- Job: front half of a robot's white outer body, with the face in it. Indoor use, handled by children.
- Datum: floor under the drive axle's middle; x across, y forward, z up.
- Rear half: meets it at y 0 up to z 675, then along a curve that leans back to 11.5° at z 855, and straight on at that lean, through y −32.6 at z 925. The two must locate each other. Head screws come from behind at x ±122, z 905 and 958.
- 20 mm square tubes on y 0; screws enter from the front at (x, z) ±88.7, 420; ±56.1, 560; ±50.2, 700. Silicone plugs, 8 mm, close their holes.
- Face, measured up the lean from z 925: touch glass 218 x 137 at 0, its front 29 before the seam; 7 mm lens at +82; loudspeakers at x ±34, −83.
- Ultrasonic heads, 16 mm, in 19 mm rubber sleeves: (x, z) ±90, 78 and 0, 80. Floor sensors look out at x ±97 through the skirt.
- Skirt screws: (±128, 144, 52).
- Wheel covers, one a side, each with a light round it: they fill arched openings in the flanks of both halves, up to z 120.5, and out to y 107.5 at z 21. The lights lap 2.5 mm over the edge.
- Cap: covers the open top; both halves end at z 1051 under it.
- Sprung front caster, at y 150: rises 15 mm, and the skirt must still clear the floor.
- About 18 W of heat leaves through the head.
- Clear view between the struts, z 116 to 824.
- 2,000 needed yearly.

ABS, injection moulded along y, gives the skin, the face and the view opening's wall in one piece with 3.5 mm walls. A 4 mm tongue along the seam enters the rear half and lines the two up.

The face is a recess with a 3 mm floor 27 mm before the seam, which leaves 2 mm for a surround level with the glass. The display opening is 220 x 140 mm, so the glass has 1 to 1.5 mm of play all round. Each loudspeaker sounds through an opening of 48 x 9 mm. Above the face, 17 slots of 3.5 x 14 mm give about 800 mm² for warm air.

The strut screws sit in 7.2 mm cups that reach in to the tubes. Each head bears on 2.5 mm of plastic right against the tube, so tightening doesn't bend the skin. Collars inside the shell hold the three ultrasonic heads, and two notches in the skirt, 22 mm wide and open up to z 52, keep the floor sensors' view free.

CAD program (CadQuery, mm):

```python
"""Front shell."""

from math import asin, cos, degrees, dist, hypot, radians, sin, sqrt, tan
import cadquery as cq

REAR, FRONT = -1, 1
SIDES = (-1, 1)
BODY = [  # height, half width, depth behind the seam, depth before it, fullness behind, fullness before (2 is an ellipse)
    (16, 197, 213, 189, 2.1, 2.5),
    (55, 209, 227, 187, 2.2, 2.4),
    (95, 213, 209, 151, 2.3, 2.5),
    (140, 210, 168, 123, 2.3, 2.5),
    (200, 194, 126, 98, 2.4, 2.5),
    (280, 164, 99, 76, 2.4, 2.6),
    (370, 130, 81, 56, 2.4, 2.8),
    (460, 100, 66, 44, 2.3, 3.2),
    (550, 77, 54, 41, 2.2, 3.7),
    (630, 66, 48, 41, 2.2, 4.2),
    (700, 67, 47, 41, 2.2, 4.5),
    (760, 82, 57, 40, 2.2, 4.7),
    (815, 107, 82, 37, 2.2, 4.9),
    (865, 132, 109, 35, 2.2, 5),
    (915, 147, 122, 34, 2.2, 5),
    (960, 148, 114, 34, 2.2, 5),
    (1000, 135, 91, 33, 2.2, 5),
    (1030, 108, 67, 31, 2.2, 5),
    (1058, 62, 40, 26, 2.2, 5),
]
WINDOW = [  # half of the opening between the struts, at the seam, from the deck up: x, z
    (0, 116), (38, 117), (74, 123), (101, 137), (115, 158), (118, 185), (109, 240), (90, 320), (70, 410),
    (52, 500), (38, 580), (33, 650), (34, 715), (39, 760), (41, 785), (36, 806), (21, 820), (0, 824),
]
WALL = 3.5  # body shells
COVER_WALL = 2.5  # between a strut screw's head and the tube
DRAFT = 1.5
DECK_FALL = {REAR: 1, FRONT: 9}  # the deck falls away from the seam by these angles
SKIRT_Z, SKIRT_DRAFT = 20, 0.7
CHIN_Y, CHIN_RISE = 112, 4  # before the arches the skirt rises by this angle, and stays clear of the floor with the front caster on its buffers
RIM_RADIUS = 4  # round the opening
SEAM_GAP = 0.5
LIP, LIP_LAND, LIP_PLAY = 4, 1.6, 0.25  # the front shell's tongue in the rear shell's rebate
HEAD_TILT = 11.5
NECK_Z, NECK_BLEND = 765, 90  # the seam turns back into the head's lean here
CROWN_Z = 1051  # the shells end under the cap
ARCH_LONG, ARCH_HIGH, ARCH_FULLNESS = 110, 102, 2.3  # wheel arch: half length, height over the skirt
LIGHT_LAP = 2.5
ARCH_Z = SKIRT_Z + 1
SONAR_D = 16
SONAR_SLEEVE_D = 19
SONAR_SEAT = 7
SONAR_NOSE = 5
FRONT_SONARS = [(-90, 78), (0, 80), (90, 78)]
LOOKOUT_WINDOW, LOOKOUT_WINDOW_Z = (22, 34), 35  # the front look-outs see through these notches in the skirt
FLANGE = 3  # thickness of the face's floor
FACE_Z = 925
FACE_FLOOR = 27
FACE_WIDE = 130
FACE_HIGH = 92
FACE_FULLNESS = 3.4
BEZEL_GAP = 1
SCREEN_WIDE, SCREEN_HIGH, SCREEN_CORNER = 218, 137, 6  # 10.1 inch touch glass
CAMERA_V, LENS_D = 82, 7
SPEAKER_X = 34
GRILLE_V = -83
GRILLE_WIDE = 48
GRILLE_HIGH = 9
VENT, VENT_Z, VENT_PITCH, VENTS = (3.5, 14), 1034, 7, 17  # air rises from the open base through both struts and leaves over the screen
TAPPER_PILOT = 2.8
TAPPER_CLEAR = 3.9
BOSS_D = 7
BOSS_RELIEF = 10
HEAD_SCREWS = [(x * 122, z) for x in SIDES for z in (905, 958)]  # rear shell to front shell
HEAD_MEET = 2.5  # their bosses meet this far behind the seam
STRUT_SCREW_Z = (420, 560, 700)  # each screw draws both shells onto the tube
CUP_D = 11
CUP_BORE = 7.2
SKIRT_SCREWS = {REAR: (135, -160), FRONT: (128, 144)}  # x, and y of the boss's mouth
SKIRT_SCREW_Z = 52
TUBE = 20
TUBE_LEAN, TUBE_FLARE, TUBE_RADIUS = 14, 7, 600  # leans in, is rolled through the waist and flares out again
WAIST_X = 48.5
WAIST_Z = 655
LOOKOUT_X = 97


def grid(pitch, x=0, y=0):
    """The four corners of a hole pattern."""
    return [(x + a * pitch[0] / 2, y + b * pitch[1] / 2) for a in SIDES for b in SIDES]


def run_along(points):
    """The distance covered at each point of a chain."""
    run = [0]
    for a, b in zip(points, points[1:]):
        run.append(run[-1] + dist(a, b))
    return run


def through(rows):
    """The smooth curve through rows of (z, a, b, c), as a function of z."""
    curve = cq.Edge.makeSpline([cq.Vector(*row[1:]) for row in rows], parameters=[row[0] for row in rows])
    return lambda z: curve.positionAt(z, mode="parameter").toTuple()


body_sizes = through([row[:4] for row in BODY])
body_fullness = through([(row[0], *row[4:], row[0]) for row in BODY])


def seam(z):
    """y of the seam between the shells: upright through base and struts, then leaning back with the head."""
    rise = z - NECK_Z
    return -tan(radians(HEAD_TILT)) * (rise if rise > NECK_BLEND else max(rise + NECK_BLEND, 0) ** 2 / (4 * NECK_BLEND))


def oval(angle, fullness):
    """A point of the unit oval of that fullness."""
    c, s = cos(radians(angle)), sin(radians(angle))
    reach = (abs(c) ** fullness + abs(s) ** fullness) ** (-1 / fullness)
    return c * reach, s * reach


def skin(z, angle, side, under=0):
    """The point at height z on the rear or front skin, or that far under it; angle runs from 0 at +x to 180."""
    if under:
        start = z
        for _ in range(4):
            at = skin(start, angle, side)
            outward = (skin(start, angle + 0.01, side) - at).cross(skin(start + 0.01, angle, side) - at).normalized() * side
            start = z + under * outward.z
        at = at - outward * under
        return cq.Vector(at.x, at.y, z)
    half, *depths = body_sizes(z)
    c, s = oval(angle, body_fullness(z)[side > 0])
    lean = tan(radians(DRAFT)) * hypot(1, body_sizes(z + 1)[0] - half) * depths[side > 0] * s * (1 - s)
    return cq.Vector((half - lean) * c, seam(z) + side * depths[side > 0] * s, z)


def skin_y(x, z, side):
    """y of the skin over x, z."""
    half, *depths = body_sizes(z)
    fullness = body_fullness(z)[side > 0]
    return seam(z) + side * depths[side > 0] * (1 - abs(x / half) ** fullness) ** (1 / fullness)


def section(z, side, under, start, steps):
    """Half of the body at height z. The curve starts that far from the seam; steps (under the skin, from the seam) carry it on as a lip."""
    first = degrees(asin(start / body_sizes(z)[1 + (side > 0)]))
    angles = [first + (180 - 2 * first) * (k / 20 - 0.06 * sin(radians(18 * k))) for k in range(21)]
    points = [skin(z, angle, side, under) for angle in angles]
    lip = [cq.Vector(skin(z, 0, side, depth).x, seam(z) + side * away, z) for depth, away in steps]
    corners = [points[-1], *(cq.Vector(-p.x, p.y, z) for p in lip), *reversed(lip), points[0]]
    return cq.Wire.assembleEdges([
        cq.Edge.makeSpline(points, parameters=list(range(21))),
        *(cq.Edge.makeLine(a, b) for a, b in zip(corners, corners[1:])),
    ])


def half_body(side, under=0, start=SEAM_GAP / 2, steps=(), low=BODY[0][0], high=BODY[-1][0] - 2):
    """One half of the body as a solid, lofted through sections that lie evenly along its flank."""
    heights = [low + (high - low) * k / 400 for k in range(401)]
    run = run_along([(z, *body_sizes(z)[:2]) for z in heights])
    count = max(round(run[-1] / 26), 8)
    levels = [min(zip(run, heights), key=lambda r: abs(r[0] - run[-1] * k / count))[1] for k in range(count + 1)]
    return cq.Solid.makeLoft([section(z, side, under, start, steps) for z in levels])


def window_curve(side, offset, away=None, y=None):
    """The opening's outline with its draft, offset into the struts: at a distance from the seam, or in the plane y."""
    loop = [*WINDOW, *((-x, z) for x, z in WINDOW[-2:0:-1])]
    along = run_along(loop + loop[:1])
    outline = cq.Edge.makeSpline([cq.Vector(x, 0, z) for x, z in loop], periodic=True, parameters=along)
    points = []
    for (x, z), s in zip(loop, along):
        way = outline.tangentAt(s, mode="parameter")
        draft = DRAFT + (DECK_FALL[side] - DRAFT) * max(way.x, 0) ** 2
        at = seam(z) + side * away if y is None else y
        out = offset + max(side * (at - seam(z)), 0) * tan(radians(draft))
        points.append(cq.Vector(x + way.z * out, at, z - way.x * out))
    return cq.Wire.assembleEdges([cq.Edge.makeSpline(points, periodic=True, parameters=along)])


def window(side, steps):
    """What the opening takes from one half; steps: (offset into the struts, distance from the seam)."""
    near = window_curve(side, steps[-1][0], y=-side * 30)
    far = window_curve(side, steps[0][0], y=side * 240)
    return cq.Solid.makeLoft([far, *(window_curve(side, offset, away) for offset, away in steps), near], True)


def tapered(outline, start, end, draft=DRAFT):
    """A drafted prism: outline(grow, level) gives its wire, which grows toward the end."""
    return cq.Solid.makeLoft([outline(0, start), outline(abs(end - start) * tan(radians(draft)), end)], True)


def pin(x, z, d, start, end, draft=0.7):
    """A round boss or hole along y, of diameter d at start, growing toward the end."""
    wires = []
    for k in range(3):
        y = start + (end - start) * k / 2
        plane = cq.Plane(origin=(x, y, z), xDir=(0, 0, 1), normal=(0, 1, 0))
        radius = d / 2 + abs(y - start) * tan(radians(draft))
        wires.append(cq.Wire.makeCircle(radius, cq.Vector(0, 0, 0), cq.Vector(0, 0, 1)).moved(plane.location))
    return cq.Solid.makeLoft(wires)


def boss(x, z, mouth, side, d=BOSS_D, pilot=TAPPER_PILOT, relief=0):
    """A screw boss from its mouth to the wall, cored right down, with a lead-in. A long one is relieved, which keeps its core pin stiff."""
    root, start = skin_y(abs(x) - d, z, side) + side * 4, mouth + side * relief
    cores = [pin(x, z, pilot, start - side, root + side, -0.6), pin(x, z, pilot + 1.4, start - side * 0.2, start + side * 0.8, -45)]
    body = pin(x, z, d + bool(relief), mouth, root).cut(*cores).clean()
    if relief:
        body = body.cut(pin(x, z, pilot + 2, mouth - side, start, -1)).clean()
    return body


def slab(points, wide=600):
    """A polygon of (y, z), drawn right across the robot."""
    return cq.Workplane("YZ", origin=(-wide / 2, 0, 0)).polyline(points).close().extrude(wide)


def between_skirt_and_crown(side):
    """The room between a shell's lower and upper edge, which both have draft."""
    skirt, crown = tan(radians(SKIRT_DRAFT)), tan(radians(DRAFT))
    chin_z = SKIRT_Z + CHIN_Y * skirt
    lower = [(CHIN_Y, chin_z), (300, chin_z + (300 - CHIN_Y) * tan(radians(CHIN_RISE)))] if side == FRONT else [(-300, SKIRT_Z + 300 * skirt)]
    return slab([(-side * 300, SKIRT_Z - 300 * skirt), *lower, (seam(CROWN_Z) + side * 300, CROWN_Z - 300 * crown), (seam(CROWN_Z) - side * 300, CROWN_Z + 300 * crown)])


def arch_point(angle, inset=0):
    """y, z on the wheel arch, or that far inside it."""
    c, s = oval(angle, ARCH_FULLNESS)
    return (ARCH_LONG - inset) * c, ARCH_Z + (ARCH_HIGH - inset) * s


def arch(inset, x):
    """The arch's outline in the plane x, carried down past the skirt."""
    points = [cq.Vector(x, *arch_point(7.5 * k, inset)) for k in range(25)]
    down = cq.Vector(0, 0, 70)
    corners = [points[-1], points[-1] - down, points[0] - down, points[0]]
    return cq.Wire.assembleEdges([
        cq.Edge.makeSpline(points, parameters=list(range(25))),
        *(cq.Edge.makeLine(a, b) for a, b in zip(corners, corners[1:])),
    ])


def leaning(z):
    """The head's frame on the seam at height z: x across, y up its lean, z toward the rear."""
    return cq.Plane(origin=(0, seam(z), z), xDir=(1, 0, 0), normal=(0, -cos(radians(HEAD_TILT)), -sin(radians(HEAD_TILT))))


FACE = leaning(FACE_Z)


def face_outline(grow, forward):
    """The bezel's outline, that far before the seam."""
    points = [oval(10 * k, FACE_FULLNESS) for k in range(36)]
    places = [FACE.toWorldCoords(((FACE_WIDE + grow) * c, (FACE_HIGH + grow) * s, -forward)) for c, s in points]
    return cq.Wire.assembleEdges([cq.Edge.makeSpline(places, periodic=True, parameters=list(range(37)))])


def rounded(plane, wide, high, radius):
    """The outline of a rounded rectangle, centred on the plane's origin."""
    outline = cq.Workplane("XY").rect(wide, high).val()
    return outline.fillet2D(radius, outline.Vertices()).moved(plane.location)


def face_opening(x, v, wide, high, radius):
    """An opening through the floor of the face, drawn along the mould's pull."""
    floor = cq.Plane(origin=FACE.toWorldCoords((x, v, -FACE_FLOOR)), xDir=FACE.xDir, normal=FACE.zDir)
    wires = []
    for forward, grow in ((-WALL - 1, 0), (2, 0.2)):
        outline = rounded(floor, wide + 2 * grow, high + 2 * grow, radius + grow)
        wires.append(outline.translate(cq.Vector(0, forward, 0)))
    return cq.Solid.makeLoft(wires, True)


def skin_opening(x, z, wide, high):
    """A slot through the front skin, drawn along the mould's pull."""
    def outline(grow, y):
        plane = cq.Plane(origin=(x, y, z), xDir=(1, 0, 0), normal=(0, -1, 0))
        return rounded(plane, wide + 2 * grow, high + 2 * grow, 1.2 + grow)

    depths = [skin_y(*corner, FRONT) for corner in (*grid((wide, high), x, z), *grid((wide, 0), x, z))]
    return tapered(outline, min(depths) - WALL - 2, max(depths) + 2, 1)


def tube_x(z):
    """x of a strut tube's centre line at height z."""
    angle = radians(TUBE_FLARE if z > WAIST_Z else TUBE_LEAN)
    rolled = min(abs(z - WAIST_Z), TUBE_RADIUS * sin(angle))
    return WAIST_X + TUBE_RADIUS - sqrt(TUBE_RADIUS**2 - rolled**2) + (abs(z - WAIST_Z) - rolled) * tan(angle)


STRUT_SCREWS = [(s * tube_x(z), z) for s in SIDES for z in STRUT_SCREW_Z]


def arch_openings():
    return [cq.Solid.extrudeLinear(arch(LIGHT_LAP, x * 150), [], cq.Vector(x * 150, 0, 0)) for x in SIDES]


def sonar_seats(places, side):
    """For each ultrasonic head: the collar inside the shell, the sleeve's seat in it, and the bore through the skin."""
    collars, seats, bores = [], [], []
    for x, z in places:
        y = sonar_y(x, z, side)
        collars.append(pin(x, z, SONAR_SLEEVE_D + 4, y - side * SONAR_SEAT, y + side * 22))
        seats.append(cq.Solid.makeCylinder(SONAR_SLEEVE_D / 2, SONAR_SEAT + 1, cq.Vector(x, y, z), cq.Vector(0, -side, 0)))
        bores.append(pin(x, z, SONAR_D, y - side, y + side * 26, DRAFT))
    return collars, seats, bores


def sonar_y(x, z, side):
    """y of the shoulder that an ultrasonic head's sleeve stops on."""
    return side * round(side * skin_y(abs(x) + 6, z + SONAR_SLEEVE_D / 2, side) - SONAR_NOSE)


def shell_outside(side):
    """A shell's outer body, with the opening and, in front, the tongue."""
    tongue = [(LIP_LAND + LIP_PLAY, SEAM_GAP / 2), (LIP_LAND + LIP_PLAY + 0.15, -LIP)] if side == FRONT else []
    steps = [(0, SEAM_GAP / 2), *tongue[:1], *((offset + 0.05, away - 1) for offset, away in tongue[1:])] if tongue else [(0, -1)]
    return cq.Workplane(obj=half_body(side, steps=tongue)).cut(window(side, steps))


def rim(part, side):
    """The edges where the opening's wall meets the outer skin."""
    def on_rim(p):
        clear = min(dist((p.x, p.z), screw) for screw in STRUT_SCREWS) > CUP_D / 2
        return clear and WINDOW[0][1] - 40 < p.z < WINDOW[-1][1] + 10 and abs(p.x) < 0.9 * body_sizes(p.z)[0] and abs(p.y - skin_y(p.x, p.z, side)) < 1.5
    return [edge for edge in part.Edges() if edge.Length() > 20 and all(on_rim(edge.positionAt(t)) for t in (0, 0.3, 0.6))]


def shell_room(side):
    """The room in a shell; behind, it widens into the rebate."""
    if side == FRONT:
        start, steps = 1, [(WALL - 0.2, -LIP - 2)]
        liner = [(WALL, 1), (WALL - 0.2, -LIP - 3)]
    else:
        start, steps = LIP + 0.4, [(LIP_LAND + 0.2, LIP + 0.4), (LIP_LAND, -2)]
        liner = [(WALL, LIP + 0.5), (LIP_LAND + 0.05, LIP + 0.5), (LIP_LAND - 0.2, -3)]
    return cq.Workplane(obj=half_body(side, WALL, start, steps, high=CROWN_Z + 2)).cut(window(side, liner))


def front_shell_forms():
    """Outer body, room, and the openings that the mould's cavity forms."""
    collars, seats, bores = sonar_seats(FRONT_SONARS, FRONT)

    def recess(grow, depth):
        near = face_outline(grow, FACE_FLOOR - depth)
        far = face_outline(grow + 0.6, FACE_FLOOR - depth).translate(cq.Vector(0, 20, 0))
        return cq.Solid.makeLoft([near, far], True)

    outside = shell_outside(FRONT).cut(recess(BEZEL_GAP, 0)).intersect(between_skirt_and_crown(FRONT))
    x, y = SKIRT_SCREWS[FRONT]
    fittings = [
        *collars,
        *(boss(s * x, SKIRT_SCREW_Z, y, FRONT) for s in SIDES),
        *(pin(x, z, CUP_D, TUBE / 2, skin_y(abs(x) - CUP_D, z, FRONT) + 4) for x, z in STRUT_SCREWS),
        *(boss(x, z, seam(z) - HEAD_MEET, FRONT, relief=BOSS_RELIEF) for x, z in HEAD_SCREWS),
    ]
    room = (
        shell_room(FRONT)
        .cut(recess(BEZEL_GAP + WALL, FLANGE))
        .intersect(between_skirt_and_crown(FRONT))
        .cut(cq.Workplane("XY").newObject(fittings))
        .union(cq.Workplane("XY").newObject(seats))
    )
    screen = face_opening(0, 0, SCREEN_WIDE + 2, SCREEN_HIGH + 3, SCREEN_CORNER)
    camera = face_opening(0, CAMERA_V, LENS_D + 2, LENS_D + 2.5, LENS_D / 2)
    sound = [face_opening(s * SPEAKER_X, GRILLE_V, GRILLE_WIDE, GRILLE_HIGH, 3) for s in SIDES]
    vents = [skin_opening((k - (VENTS - 1) / 2) * VENT_PITCH, VENT_Z, *VENT) for k in range(VENTS)]
    lookouts = [skin_opening(s * LOOKOUT_X, LOOKOUT_WINDOW_Z, *LOOKOUT_WINDOW) for s in SIDES]
    seat = TUBE / 2 + COVER_WALL
    cups = [pin(x, z, CUP_BORE, seat, 60, 0.9).fuse(pin(x, z, TAPPER_CLEAR, TUBE / 2 - 0.5, seat + 1)).clean() for x, z in STRUT_SCREWS]
    return outside, room, [screen, camera, *sound, *vents, *lookouts, *cups, *bores]


outside, room, openings = front_shell_forms()
shell = outside.cut(room).cut(cq.Workplane("XY").newObject([*openings, *arch_openings()]))

result = shell.newObject(rim(shell.val(), FRONT)).fillet(RIM_RADIUS)
```
